The survey camera and its computer hang under the aircraft on a carrier, which comes off with them in one piece. Design the carrier, for 100 a year.

Above it is a round spigot, 36 mm across, with two M5 threads at (0, ±10); its axis is the origin, and X points forward. Everything else hangs below:
- camera, 90 x 90 mm, 1.25 kg, M4 threads on a 70 mm square;
- computer, 105 x 105 mm, 1.0 kg, M4 on an 84 mm square, behind the camera;
- rangefinder, 20 mm long in X and 36 wide, 12 g, M3 threads 24 mm apart across the aircraft, ahead of the camera.

Place them so that their common centre of mass is within 5 mm of the spigot's axis. Leave at least 5 mm between cases. It must be stiff enough not to shake the picture, and will get wet with dew.

Balance sets the layout. With the camera at x = 58 and the computer at -66, their moments are 72.5 and 66 kg mm. The rangefinder at x = 120 adds 1.4, so the centre of mass lies 3.5 mm ahead of the axis. The cases stay at least 7 mm apart.

The carrier is 270 mm long and made from one sheet of 1.9 mm 5052-H32, laser cut and bent. Flat, it would droop and quiver at both ends. Two lips turned down 15 mm along the long sides make it some 40 times stiffer in bending, for two bends and little weight. The bends start 56 mm from the middle, which leaves 5.5 mm between the computer and each lip.

All units are screwed on from above, and the spigot's screws come from below. The spigot lies between camera and computer, where there is room for their heads. Two 56 mm holes, one over each large unit, take out 12 g apiece.

The part in build123d (millimetres):

```python
"""Payload cradle. A shallow channel, its lips turned down; the top face lies on z = 0."""

from build123d import *

CLEAR = {3: 3.4, 4: 4.5, 5: 5.5, 6: 6.6}


def corners(x, y):
    return [(x, y), (-x, y), (-x, -y), (x, -y)]


SPIGOT_SCREWS = [(0, -10), (0, 10)]
CRADLE, CRADLE_T, CRADLE_LIP, CRADLE_BEND_R = (270, 112), 1.9, 15, 2
CAMERA_X = 58
CAMERA_SCREWS = corners(35, 35)
COMPUTER_X = -66
COMPUTER_SCREWS = corners(42, 42)
RANGER_X = 120
RANGER_SCREWS = [(0, -12), (0, 12)]


def holes(d, points):
    """Round holes in the current sketch."""
    with Locations(*points):
        Circle(d / 2, mode=Mode.SUBTRACT)


def flange(t, r, height):
    """Section of a sheet's edge, bent up square: the bend begins at the origin, on the underside."""
    with BuildSketch() as section:
        with BuildLine():
            CenterArc((0, t + r), t + r, -90, 90)
            Polyline((t + r, t + r), (t + r, height), (r, height), (r, t + r))
            CenterArc((0, t + r), r, -90, 90)
            Line((0, t), (0, 0))
        make_face()
    return section.sketch


def cradle_flat():
    with BuildSketch() as flat:
        Rectangle(*CRADLE)
        holes(CLEAR[5], SPIGOT_SCREWS)
        holes(CLEAR[4], [(CAMERA_X + x, y) for x, y in CAMERA_SCREWS] + [(COMPUTER_X + x, y) for x, y in COMPUTER_SCREWS])
        holes(CLEAR[3], [(RANGER_X + x, y) for x, y in RANGER_SCREWS])
        holes(56, [(CAMERA_X + 4, 0), (COMPUTER_X, 0)])
    return flat.sketch


with BuildPart() as cradle:
    extrude(cradle_flat(), amount=-CRADLE_T)
    with BuildSketch(*[Plane((0, s * CRADLE[1] / 2, 0), x_dir=(0, s, 0), z_dir=(-s, 0, 0)) for s in (-1, 1)]):
        add(flange(CRADLE_T, CRADLE_BEND_R, CRADLE_LIP))
    extrude(amount=CRADLE[0] / 2, both=True)

result = cradle.part
```
